A small servo motor sits inside a robot's wrist, and this seal keeps spray and welding dust out of its room. It lies between the flat end of the wrist body's nose and the floor of the cup that carries the motor, 1.2 mm apart once screwed up. The nose is 66 mm across with two flats 62 mm apart, and fits a 66 mm bore in the cup. Its opening is 44 mm square with 5 mm corner radii, and a cable groove 11 mm wide reaches 26.5 mm from the centre towards one flat. The motor's flange, 40 mm square with 2 mm corners, passes through the seal to the cup's floor. Grease may reach it. Yearly need: 400.

I need an unbroken band of rubber between the motor and the nose's edge, and there is little room for one. Cut by laser from 1.5 mm NBR, which bears grease, the gasket is squeezed to 1.2 mm, or by 20%.

Outside it measures 62 × 65.6 mm, with ends of 31 mm radius: as wide as the nose across its flats, and 0.4 mm smaller than the cup's bore so that it drops in without buckling. The hole is round, 56 mm across. The motor's flange measures 54.9 mm over its corners, so these four corners hold the gasket central while the cup goes on, and no glue or pins are needed.

The band is narrowest at the flats, 3 mm, and lies wholly on metal there, as the cable groove ends 1.5 mm inside the hole. At the corners of the square opening 3.2 mm of it rests on metal. Its flats must be lined up with those of the nose at assembly.

The model, in build123d:

```python
"""Wrist gasket."""

import math
from typing import NamedTuple
from build123d import *

CUT = Mode.SUBTRACT


def corners(w, h, x=0, y=0):
    return [(x + a * w / 2, y + b * h / 2) for a, b in ((1, 1), (-1, 1), (-1, -1), (1, -1))]


def oblong(w, h, r=0, x=0, y=0):
    return [(*p, r) for p in corners(w, h, x, y)]


def outline(points, at=Plane.XY):
    """A sketch through corners (x, y) or (x, y, radius)."""
    with BuildSketch(at) as sketch:
        ring = list(points)
        if sum(a[0] * b[1] - b[0] * a[1] for a, b in zip(ring, ring[1:] + ring[:1])) < 0:
            ring.reverse()
        with BuildLine():
            turns = []
            for before, here, after in zip(ring[-1:] + ring[:-1], ring, ring[1:] + ring[:1]):
                p, r = Vector(here[:2]), sum(here[2:])
                a, b = (Vector(before[:2]) - p).normalized(), (Vector(after[:2]) - p).normalized()
                half = math.radians(a.get_angle(b)) / 2
                turns.append((p + a * r / math.tan(half), p + (a + b).normalized() * (r / math.sin(half) - r), p + b * r / math.tan(half)) if r else (p,))
            edges = []
            for turn, following in zip(turns, turns[1:] + turns[:1]):
                edges += [Edge.make_three_point_arc(*turn)] if len(turn) == 3 else []
                edges += [Edge.make_line(turn[-1], following[0])] if (turn[-1] - following[0]).length > 1e-6 else []
            add(edges)
        make_face()
    return sketch.sketch


def machine(cuts):
    for feature in cuts:
        feature.cut()


class Panel(NamedTuple):
    """One flat of a sheet piece. A flange hangs on the edge start to end of its parent, which lies to the right of that edge; its own y runs away from the bend, and a positive angle folds it up."""
    points: list
    holes: list = []  # (x, y, diameter)
    windows: list = []  # outlines
    parent: int = 0
    start: tuple = None
    end: tuple = None
    angle: float = 90


class Sheet(NamedTuple):
    thickness: float
    panels: list
    drilled: list = []  # Holes, made after cutting and bending
    inner: float = 0  # radius of its bends, if not one thickness

    @property
    def radius(self):
        return self.inner or self.thickness

    def hinge(self, panel):
        return Pos(*panel.start) * Rot(0, 0, math.degrees(math.atan2(panel.end[1] - panel.start[1], panel.end[0] - panel.start[0])))

    def build(self):
        places = []
        with BuildPart() as piece:
            for panel in self.panels:
                place = Location()
                if panel.start:
                    root, width = places[panel.parent] * self.hinge(panel), math.dist(panel.start, panel.end)
                    section = outline([(0, 0), (width, 0), (width, self.thickness), (0, self.thickness)], Plane(root * Plane.XZ.location))
                    centre = self.thickness + self.radius if panel.angle > 0 else -self.radius
                    revolve(section, Axis(*(tuple(v) for v in ((root * Pos(0, 0, centre)).position, Plane(root).x_dir * panel.angle))), abs(panel.angle))
                    place = root * Pos(0, 0, centre) * Rot(panel.angle, 0, 0) * Pos(0, 0, -centre)
                places.append(place)
                extrude(place * self.blank(panel), self.thickness, dir=Plane(place).z_dir)
            machine(self.drilled)
        return piece.part

    @staticmethod
    def blank(panel):
        rim, windows = outline(panel.points), [outline(w) for w in panel.windows]
        with BuildSketch() as flat:
            add(rim)
            for window in windows:
                add(window, mode=CUT)
            for x, y, d in panel.holes:
                with Locations((x, y)):
                    Circle(d / 2, mode=CUT)
        return flat.sketch


WRIST_HALF = 31
WRIST_NOSE = 66
WRIST_GASKET_T = 1.5
WRIST_GASKET_BORE = 56
WRIST_GASKET = Sheet(WRIST_GASKET_T, [Panel(oblong(2 * WRIST_HALF, WRIST_NOSE - 0.4, WRIST_HALF), [(0, 0, WRIST_GASKET_BORE)])])  # keeps spray and dust out of the motor's room

result = WRIST_GASKET.build()
```
